The last wheel of a small gear train turns a cam that trips an actuator's limit switches. Heights are from the housing face in which its fixed pin stands.

- Pin: 4 mm across, up to 16.5 mm high.
- Driving pinion: 13 teeth, module 0.8, 20 degrees, shift +0.25, 26 mm away, from 8 to 12 mm high. The ratio is 4:1.
- On the pinion's axis also turns a wheel 42.8 mm across, from 4.5 to 8 mm high.
- A fixed plate lies from 12.8 to 15.3 mm, with a 9.4 mm hole on the pin's axis.
- Cam: 10 mm thick, seated at 20.95 mm, with an 8.1 mm bore and a flat 3.07 mm from its centre. A 2.9 mm tapping screw and washer hold it. With the rod retracted, the flat points 37.1 degrees clockwise from the line to the pinion, seen from the cam.
- Motion: 286 degrees at 3 rpm, under 0.05 N m. Two switch plungers press sideways.
- Light grease. 5,000 a year.

Load and speed are tiny, but play at the cam shifts the switching point. The wheel is moulded in acetal, which runs on a steel pin with little grease. Its bore is then reamed to 4.1 mm, because a moulded bore this long would taper.

The pinion's ratio sets 52 teeth. They lie on a web 1.9 mm thick, with 1 mm radii at hub and rim. Below, the hub is 8 mm across at most: the neighbouring wheel leaves only 4.6 mm from the axis.

Above, a 9.2 mm journal passes through the plate's 9.4 mm hole. A bead 0.6 mm high faces the plate with 0.2 mm of play, and keeps the journal's root radius off the hole's edge.

The cam's seat is 8 mm across with a flat at 3 mm, turned 37.1 degrees from a tooth. It ends 0.5 mm below the cam's top, so the washer clamps the cam.

CAD program (build123d, mm):

```python
"""Cam wheel. Reamed to run closely on its pin.

z = 0 lies 8.1 mm above the housing face, and z points to the cam. With the rod retracted, +x points to the pinion.
"""

import functools
import math
from build123d import *

STROKE = 254
LEAD = 5
TIMING_PINION, TIMING_WHEEL = (0.8, 13, 0.25), (0.8, 52, -0.25)
BACKLASH, TIMING_BACKLASH = 0.06, 0.09  # off each gear's tooth
TIMING_RATIO = TIMING_WHEEL[1] / TIMING_PINION[1]
CAM_TURN = 360 * STROKE / LEAD / TIMING_RATIO**3
GASKET_T = 0.8  # between the cover and the housing face
COVER_L = 40
X_MIDDLE = COVER_L + GASKET_T


def polar(r, angle, u=0):
    return (round(u + r * math.cos(math.radians(angle)), 3), round(r * math.sin(math.radians(angle)), 3))


TIMING_PIN_L = 24
TIMING_PIN_DEPTH = 7.5
TIMING_LEVEL = 4
TIMING_W = 3.5
CAM_WHEEL_BORE = 4.1
TIMING_RECESS, TIMING_ROOT_R = 2, 1  # the recess leaves a web of 1.9, whose roots are rounded with half of that
X_TIMING = X_MIDDLE - 0.1  # the first timing gear's hub
X_CARRIER = 25.5
CARRIER_T = 2.5
SWITCH_T = 10.3
SWITCH_PADS = (3, 8)  # retract switch, extend switch
CAM_T = 5
CAM_BORE = 8
CAM_FLAT = 3
CAM_JOURNAL = 9.2
TRIP_ANGLE = 20
X_SWITCHES = [X_CARRIER - pad - SWITCH_T / 2 for pad in SWITCH_PADS]
X_CAM_SEAT = X_SWITCHES[0] + CAM_T / 2
LOBE_ANGLE = CAM_TURN / 2 + TRIP_ANGLE - 90  # from the flat to each lobe
CAM_CLOCK = 90 + TRIP_ANGLE - LOBE_ANGLE  # where the flat points with the rod retracted
PILOT_29 = 2.3
BASE = (Align.CENTER, Align.CENTER, Align.MIN)
CUT = Mode.SUBTRACT


def half_section(*points):
    """A turned outline through (diameter, z) points; a third size is the radius of that corner."""
    with BuildSketch(Plane.XZ) as sketch:
        Polygon(*[(d / 2, z) for d, z, *_ in points], align=None)
        for d, z, r in (point for point in points if len(point) == 3):
            fillet(sketch.vertices().sort_by_distance((d / 2, z, 0))[0], r)
    return sketch.sketch


def posts(places, d, z0, z1, draft=0, mode=Mode.ADD):
    """Round bosses or holes, d across at z0, that narrow toward z1 by the draft."""
    end = d - 2 * abs(z1 - z0) * math.tan(math.radians(draft))
    low, high = (d, end) if z0 < z1 else (end, d)
    with Locations(*[(x, y, min(z0, z1)) for x, y in places]):
        if draft:
            Cone(low / 2, high / 2, abs(z1 - z0), align=BASE, mode=mode)
        else:
            Cylinder(d / 2, abs(z1 - z0), align=BASE, mode=mode)


def drilled(places, d, z0, z1):
    """Blind holes from z0, at full size down to z1, with a 140 degree point."""
    point = z1 + math.copysign(d / 2 / math.tan(math.radians(70)), z1 - z0)
    with BuildPart(mode=Mode.PRIVATE) as hole:
        revolve(half_section((0, z0), (d, z0), (d, z1), (0, point)), Axis.Z)
    with Locations(*places):
        add(hole.part, mode=CUT)


def drafted(sketch, z0, z1, draft, mode=Mode.ADD):
    """The sketch at z0, drawn toward z1 and narrowing by the draft."""
    with BuildPart(mode=Mode.PRIVATE) as body:
        extrude(sketch, amount=abs(z1 - z0), taper=draft)
    turned = (body.part.center().Z > 0) != (z1 > z0)
    add(Pos(0, 0, z0) * (body.part.mirror(Plane.XY) if turned else body.part), mode=mode)


def blend_roots(part, z, r):
    """Rounds the edges of the faces at height z, where walls, ribs and bosses leave a floor."""
    fillet(part.faces().filter_by(Plane.XY).filter_by_position(Axis.Z, z - 0.01, z + 0.01).edges(), r)


def tip_d(gear):
    return gear[0] * (gear[1] + 2 + 2 * gear[2])


@functools.cache
def teeth(gear, backlash=BACKLASH, turn=0):
    """Involute spur teeth of 20 degrees, the first one on +x."""
    module, count, shift = gear
    pressure, pitch = math.radians(20), 360 / count
    base, tip = module * count / 2 * math.cos(pressure), tip_d(gear) / 2
    root = tip - 2.25 * module
    involute = lambda a: math.tan(a) - a
    on_pitch = (math.pi / 2 + 2 * shift * math.tan(pressure) - backlash / module) / count
    half = lambda r: math.degrees(on_pitch + involute(pressure) - involute(math.acos(min(base / r, 1))))
    foot = max(base, root)
    radii = [foot + (tip - foot) * f for f in (0, 0.45, 1)]
    edges = []
    for a in (turn + k * pitch for k in range(count)):
        rising, falling = ([polar(r, a + side * half(r)) for r in radii] for side in (-1, 1))
        corners = [polar(root, a + half(foot)), polar(root, a + pitch - half(foot))]
        edges += [Edge.make_three_point_arc(*rising), Edge.make_line(rising[-1], falling[-1]), Edge.make_three_point_arc(*falling[::-1]), Edge.make_line(*corners)]
        if root < foot:
            edges += [Edge.make_line(falling[0], corners[0]), Edge.make_line(polar(root, a - half(foot)), rising[0])]
    return Sketch([Face(Wire(edges))])


TIMING_FOOT = 0.4  # the teeth begin so far above z = 0
TIMING_TOP = TIMING_FOOT + TIMING_W


def timing_wheel_features(wheel, hub_d, hub_end, hub_draft):
    """A rim of teeth on a thin web, which is blended into the rim and the hub."""
    drafted(teeth(TIMING_WHEEL, TIMING_BACKLASH), TIMING_FOOT, TIMING_TOP, 0)
    posts([(0, 0)], tip_d(TIMING_WHEEL) - 7, 0, TIMING_RECESS, 6, CUT)
    posts([(0, 0)], hub_d, TIMING_RECESS, hub_end, hub_draft)
    blend_roots(wheel, TIMING_RECESS, TIMING_ROOT_R)


CAM_WHEEL_FOOT = 2 * TIMING_LEVEL
X_CAM_WHEEL = X_TIMING - CAM_WHEEL_FOOT
CAM_SHOULDER = X_CAM_WHEEL - X_CAM_SEAT
CAM_SHAFT_TOP = CAM_SHOULDER + 2 * CAM_T - 0.5
CAM_BEAD, CAM_BEAD_TOP = (12, 14, 15, 17), X_CAM_WHEEL - X_CARRIER - CARRIER_T - 0.2  # diameters of a low bead that bears on the fixed plate, and keeps the journal's root out of its hole
CAM_PIN_ROOM = X_CAM_WHEEL - (X_MIDDLE + TIMING_PIN_DEPTH - TIMING_PIN_L) + 0.8


def flatted(play):
    """The cam's seat; its flat looks toward +x."""
    with BuildSketch() as sketch:
        Circle(CAM_BORE / 2 + play)
        with Locations((CAM_FLAT + play, 0)):
            Rectangle(CAM_BORE, CAM_BORE, align=(Align.MIN, Align.CENTER), mode=CUT)
    return sketch.sketch


@functools.cache
def cam_wheel_moulding():
    with BuildPart() as wheel:
        timing_wheel_features(wheel, 8, -CAM_WHEEL_FOOT, 1)
        posts([(0, 0)], CAM_JOURNAL, TIMING_TOP, CAM_SHOULDER, 0.5)
        fillet(wheel.faces().filter_by(Plane.XY).sort_by(Axis.Z)[-2].inner_wires()[0].edges(), TIMING_ROOT_R)
        revolve(half_section(*zip(CAM_BEAD, (TIMING_TOP, CAM_BEAD_TOP, CAM_BEAD_TOP, TIMING_TOP))), Axis.Z)
        drafted(flatted(0).rotate(Axis.Z, -CAM_CLOCK), CAM_SHOULDER, CAM_SHAFT_TOP, 0.5)
        posts([(0, 0)], CAM_WHEEL_BORE - 0.3, -CAM_WHEEL_FOOT, CAM_PIN_ROOM, 0.55, CUT)
        posts([(0, 0)], PILOT_29 + 0.1, CAM_SHAFT_TOP, CAM_PIN_ROOM, 0.5, CUT)
    return wheel.part


with BuildPart() as wheel:
    add(cam_wheel_moulding())
    drilled([(0, 0)], CAM_WHEEL_BORE, -CAM_WHEEL_FOOT, CAM_PIN_ROOM)

result = wheel.part
```
